- Guides 0.85 mm iron wire from a cutter and starts its curl into an 80 mm loop; takes each returning wrap.
- Lies between two flat steel plates, Z -3 to 3. X across, Y toward the cables.
- Wire enters along Y at X -25.3, Z 1, pushed by up to 38 N. It must leave near (-44, 55), heading 97.5° from X, close under the front plate. There it bends back over this part against a trim block beyond Y 57.
- A cutter blade 4.5 wide slides along X between a fixed plate at Y -17 and this part, with 0.1 play.
- A rotating tool, 15 across, lies on X 0 from Y -1.9 to 20.1. Wraps leave its slot above Y 10. The wall that carries its bearing fills X -11 to 11 from Y -8.5 to -3.5.
- 3 mm dowels: (-40.3, -8.3), (-15, -9). A guide horn's 4 mm dowels: (-43.5, 29.5), (-19, 5), about 520 N each.
- M3 screws: (-20, 12), (-40, 21.5), (-20, -7), (-34, -7).
- Yearly need: 1,000.

Wire and blade both slide on this part, so it is 42CrMo4 hardened to 48 HRC. It is cut from plate, grooved on the mill, and ground on its flat faces, the blade's face and dowel holes after hardening. No wheel reaches the groove's floor, so a carbide cutter takes the last 0.2 mm there after hardening, measured from the ground front face.

The groove is 1.6 mm wide with a funnel at the cutter. It starts 2.8 mm deep, because the wire enters at Z 1. Over 35 mm the floor rises until 1.0 mm is left under the front plate. A 0.85 mm wire then can't snake, and it curls in one plane. That floor is held to 0.03 mm.

An arc of 70 mm radius aims the wire at the trim block. Between the groove and the inner wall a rib remains, about 2.7 mm wide at its end but only 1.3 mm near Y 39, where it is 1 mm high. There 38 N against its top, on 1 mm of its length, would put 135 MPa on its root, which is little for this steel. Its end, with 1 mm corners, is the anvil for the bend.

The inner wall has a radius of 48 mm and starts beside the tool's slot at 21° to X, so a wrap glides onto it. The edge at X -9.6 clears the tool by 2.1 mm. On each 4 mm dowel, 520 N over 5 mm is 26 MPa.

The model, in CadQuery:

```python
"""Curl track. Lies between the two steel plates. The end of its rib is the anvil that the wire is bent over; each wrap comes round again inside the rib."""

import math
import cadquery as cq


def polar(r, degrees, centre=(0, 0)):
    return centre[0] + r * math.cos(math.radians(degrees)), centre[1] + r * math.sin(math.radians(degrees))


NOSE_WELLS = [(-34, -7), (23.5, -7)]
M3_CLEAR = 3.4
SLIP = 0.03
REACH = 20
CORE = 3
CORNER_R = 1.5
ROOT_LEFT = -43.5
FORK = 12
FORK_Y = -3
ROOT_KNEE = (ROOT_LEFT, -9)
CURL_BACK = [(-45, 0), (-53.5, 51), (-52, 55)]
CHEEK_SCREWS = [(-20, 12), (-40, 21.5)]
TRACK_SCREW = (-20, -7)
TRACK_DOWELS = [(-40.3, -8.3), (-15, -9)]
HORN_DOWELS = [(-43.5, 29.5), (-19, 5)]
DOWEL_D = 3
JAW_DOWEL_D = 4
HEAD_GAP, TRACK_TOP = 9.6, 56  # half the room for the rotating tool
WRAP_AT, WRAP_R, ANVIL_R = (7.5, 55), 48, 1  # the wall that takes each wrap from the tool, at 21 degrees, and the rib's nose
WIRE_X = -25.3
GROOVE_W, GROOVE_FLOOR, GROOVE_TURN_Y = 1.6, 0.2, -3
GROOVE_CREST = CORE - 1
GROOVE_RAMP = (3, 38)
GROOVE_END, GROOVE_R, GROOVE_HEADING = (-44, 55), 70, 97.5  # anvil and trim block bend the wire to R31, and it springs back to R38
BLADE_Y = -17
BLADE_W = 4.5
BLADE_PLAY = 0.05
SLOT_FLOOR = 12


def tangent(point, centre, r, hand):
    """Where a line from the point touches the circle, on its left (1) or right (-1)."""
    dx, dy = point[0] - centre[0], point[1] - centre[1]
    return polar(r, math.degrees(math.atan2(dy, dx) - hand * math.acos(r / math.hypot(dx, dy))), centre)


def corner(x, y, z=0):
    return cq.selectors.NearestToPointSelector((x, y, z))


TRACK_END = BLADE_Y + BLADE_W + 2 * BLADE_PLAY
TRACK_HOLES = [*CHEEK_SCREWS, TRACK_SCREW, NOSE_WELLS[0]]
GROOVE_TURN, GROOVE_CENTRE = (WIRE_X, GROOVE_TURN_Y), polar(GROOVE_R, GROOVE_HEADING - 90, GROOVE_END)
GROOVE_KNEE = tangent(GROOVE_TURN, GROOVE_CENTRE, GROOVE_R, 1)
GROOVE_WAY = cq.Vector(*GROOVE_KNEE) - cq.Vector(*GROOVE_TURN)
GROOVE_SIDE = cq.Plane(origin=(*GROOVE_TURN, 0), xDir=GROOVE_WAY, normal=GROOVE_WAY.cross(cq.Vector(0, 0, 1)))  # upright, along the groove's straight


def track_groove():
    """The wire's way from the cutter to the anvil: a funnel, a straight, and an arc that aims it at the trim block."""
    floor = (0, 0, GROOVE_FLOOR)
    funnel = (
        cq.Workplane("XY", origin=floor)
        .polyline([(WIRE_X - 4.5, TRACK_END - 1), (WIRE_X + 3, TRACK_END - 1), (WIRE_X + GROOVE_W / 2, GROOVE_TURN_Y), (WIRE_X - GROOVE_W / 2, GROOVE_TURN_Y)])
        .close()
        .extrude(CORE)
    )
    return (
        cq.Workplane("XY", origin=floor)
        .moveTo(*GROOVE_TURN)
        .lineTo(*GROOVE_KNEE)
        .tangentArcPoint(polar(GROOVE_R, GROOVE_HEADING + 87, GROOVE_CENTRE), relative=False)
        .wire()
        .offset2D(GROOVE_W / 2)
        .extrude(CORE)
        .union(funnel)
    )


def groove_room():
    """Its floor rises until the wire runs close under the front plate, so that it can't snake and curls in one plane."""
    foot, crest = GROOVE_RAMP
    ramp = (
        cq.Workplane(GROOVE_SIDE)
        .workplane(offset=-REACH)
        .polyline([(foot, GROOVE_FLOOR), (2 * TRACK_TOP, GROOVE_FLOOR), (2 * TRACK_TOP, GROOVE_CREST), (crest, GROOVE_CREST)])
        .close()
        .extrude(2 * REACH)
    )
    return track_groove().cut(ramp)


def track_blank():
    bottom = (0, 0, -CORE)
    wrap = cq.Workplane("XY", origin=bottom).moveTo(*WRAP_AT).circle(WRAP_R).extrude(2 * CORE)
    return (
        cq.Workplane("XY", origin=bottom)
        .polyline([(-HEAD_GAP, TRACK_TOP), (CURL_BACK[2][0], TRACK_TOP), *CURL_BACK[1::-1], ROOT_KNEE, (ROOT_LEFT, TRACK_END), (-FORK, TRACK_END), (-FORK, FORK_Y), (-HEAD_GAP, 0)])
        .close()
        .extrude(2 * CORE)
        .cut(wrap)
        .edges("|Z").edges(corner(*CURL_BACK[1])).fillet(CORNER_R)
        .edges("|Z").edges(corner(CURL_BACK[2][0], TRACK_TOP)).fillet(CORNER_R)
        .edges("|Z").edges(corner(-HEAD_GAP, SLOT_FLOOR)).fillet(ANVIL_R)
        .edges("|Z").edges(corner(WRAP_AT[0] - WRAP_R, TRACK_TOP)).fillet(ANVIL_R)
    )


track = (
    track_blank()
    .cut(groove_room())
    .edges("|Z").edges(corner(GROOVE_END[0] + GROOVE_W / 2, TRACK_TOP, CORE)).fillet(ANVIL_R)
    .copyWorkplane(cq.Workplane("XY", origin=(0, 0, CORE)))
    .pushPoints(TRACK_HOLES).hole(M3_CLEAR)
    .pushPoints(TRACK_DOWELS).hole(DOWEL_D + SLIP)
    .pushPoints(HORN_DOWELS).hole(JAW_DOWEL_D + SLIP)
)

result = track
```
